- Job: close the back of a V-belt guard on a small tracked machine, and carry the belt's tensioning pulley.
- Datum: engine shaft axis, x ahead, z up, in mm.
- Engine shaft: 25 mm in diameter; it shifts 12 mm either way along x.
- Gearbox boss: 44 mm in diameter, at (130, -201).
- Two support posts, 15.9 mm in diameter, pass through this part at (106, -124) and (-51, -134).
- The guard's rim meets its outer face, with corners at (60, 54), (204, -141), (204, -278), (75, -278), (-65, -161) and (-65, 54).
- Tensioner: an M8 bolt with a square neck 8.4 mm wide and 2.8 mm long, its corners rounded to 0.5 mm. Its axis lies 110 mm from the engine shaft along the line to the gearbox shaft. It moves square to that line, from 12 to 76 mm behind it.
- Load: at most 340 N on the pulley, 22 mm out from the part.
- Outdoors, with mud. 60 a year.

The part is both a lid and a bracket, so one flat plate does it: 3.04 mm DC01, cut by laser and painted once its posts are welded in. The thickness follows from the bolt. A 2.8 mm neck stays just inside the sheet, so the nut clamps the plate, and the slot keeps the bolt from turning. One spanner then sets the pulley.

The outline copies the guard's rim, with 5 mm corner radii. The tensioner slot is 9 mm wide. It gives the 64 mm of travel and 4.5 mm more, since a square neck can't fill a round slot end.

The engine shaft gets a slot 30 mm high and 54 mm long, which leaves about 2.5 mm round the shaft at both ends of its shift. The gearbox boss passes a 50 mm hole with 3 mm all round. Post holes are 0.3 mm over size for welding. The outline gets a 0.3 mm edge break on both faces, because hands reach here when the belt is changed.

CAD program (build123d, mm):

```python
"""Belt shield. Shuts the belt cover from behind, and carries the jockey pulley in a slot.

Origin: the engine shaft's axis, on the outer face. Here x points to the rear, y up and z toward the engine, so x has the opposite sign to the brief's.
The x and z values in the constants count from the machine's own origin; on_cover() brings them to this one.
"""

from math import atan2, cos, degrees, radians, sin
from build123d import *

T30 = 3.04
T48 = 4.76
CLEAR = {3: 3.4, 4: 4.5, 5: 5.5, 6: 6.6, 8: 9, 10: 11, 12: 13.5}  # ISO 273 clearance holes
EDGE_BREAK = 0.3  # on cut edges that a hand meets, where the piece is too large to tumble
BED_Z, BELT_TAKE_UP = 305, 24
ENGINE_X = -980
CRANK_H = 106
ENGINE_Z = BED_Z + T48
CRANK_Z = ENGINE_Z + CRANK_H
INPUT_X = -850
INPUT_Z = 215
BELT_SLOPE = degrees(atan2(INPUT_Z - CRANK_Z, INPUT_X - ENGINE_X))
JOCKEY_ALONG = 110
JOCKEY_SLOT = (12, 76)
COVER_POSTS = [(-874, 292), (-1031, 282)]


def polar(r, angle):
    return r * cos(radians(angle)), r * sin(radians(angle))


def rims(plate):
    """The outline of a flat piece, on both its faces."""
    faces = plate.faces().filter_by(Plane.XY).sort_by(Axis.Z)
    return faces[0].outer_wire().edges() + faces[-1].outer_wire().edges()


def jockey_spot(behind):
    """x and z of the jockey pulley's axis."""
    (ax, az), (bx, bz) = polar(JOCKEY_ALONG, BELT_SLOPE), polar(behind, BELT_SLOPE - 90)
    return ENGINE_X + ax + bx, CRANK_Z + az + bz


def on_cover(x, z):
    return ENGINE_X - x, z - CRANK_Z


COVER_OUTLINE = [on_cover(*corner) for corner in ((-920, 470), (-776, 275), (-776, 138), (-905, 138), (-1045, 255), (-1045, 470))]
COVER_POST_D = 15.875

with BuildPart() as shield:
    with BuildSketch():
        Polygon(*COVER_OUTLINE, align=None)
        fillet(vertices(), 5)
        SlotCenterToCenter(BELT_TAKE_UP, 30, mode=Mode.SUBTRACT)
        with Locations(on_cover(INPUT_X, INPUT_Z)):
            Circle(25, mode=Mode.SUBTRACT)
        with Locations(*(on_cover(*post) for post in COVER_POSTS)):
            Circle(COVER_POST_D / 2 + 0.15, mode=Mode.SUBTRACT)
        with Locations(on_cover(*jockey_spot(sum(JOCKEY_SLOT) / 2))):
            SlotCenterToCenter(JOCKEY_SLOT[1] - JOCKEY_SLOT[0] + CLEAR[8] / 2, CLEAR[8], rotation=90 - BELT_SLOPE, mode=Mode.SUBTRACT)
    extrude(amount=T30)
    chamfer(rims(shield), EDGE_BREAK)

result = shield.part
```
